A 2 mm hardened gear pin (2.002 to 2.008 mm) in a small servo ends in a moulded, glass-filled nylon cover, and this seat carries the pin's end there. Taking the face toward the gears as z 0, the pin reaches z 2.5, the cover's boss is 6.2 mm across and begins at z 0.5 with room for a hole 2.2 mm deep, of which the first 0.3 mm is a lead-in, and a steel gear hub 7 mm across turns just under z 0 and may rub on the seat. When the joint jams the pin pushes sideways with 240 N; the cover is lowered blind over the pin at assembly, and 50,000 seats are needed a year.

Pressed straight into nylon, a 2 mm pin would load a narrow strip. A brass bush 4.0 mm across doubles the width: over the 1.4 mm that bears between the hole's lead-in and the bush's own chamfer, 240 N makes 240 / (4.0 × 1.4) = 43 MPa.

It is turned from bar, which suits a round piece this small. A straight knurl grips the plastic, and a 0.3 mm chamfer leads the body into its hole.

The 5.0 mm flange, 0.5 mm thick, stops the bush at the boss face and gives the steel hub brass to rub on instead of plastic.

The bore is reamed to 2.02 mm, 0.012 to 0.018 mm over the pin. The cover therefore slides on by hand yet is still located by the pin. A 0.3 mm countersink at the flange finds the pin's end when the cover comes down blind.

The model, in build123d:

```python
"""Pin seat."""

from build123d import *

LEAD_IN = 0.3
LONG_SEAT = dict(bore=2.02, diameter=4.0, flange=5.0)
SEAT_LENGTH = 2.5
SEAT_FLANGE_HEIGHT = 0.5
UP = (Align.CENTER, Align.CENTER, Align.MIN)


def below(z):
    return Plane(origin=(0, 0, z), x_dir=(1, 0, 0), z_dir=(0, 0, -1))


def flanged_seat(bore, diameter, flange):
    """Its body has a straight knurl that grips the plastic; it is drawn smooth"""
    with BuildPart() as seat:
        Cylinder(diameter / 2, SEAT_LENGTH, align=UP)
        chamfer(seat.edges().group_by(Axis.Z)[-1], LEAD_IN)
        Cylinder(flange / 2, SEAT_FLANGE_HEIGHT, align=UP)
        with Locations(below(0)):
            CounterSinkHole(bore / 2, bore / 2 + LEAD_IN, SEAT_LENGTH, 90)
    return seat.part


result = flanged_seat(**LONG_SEAT)
```
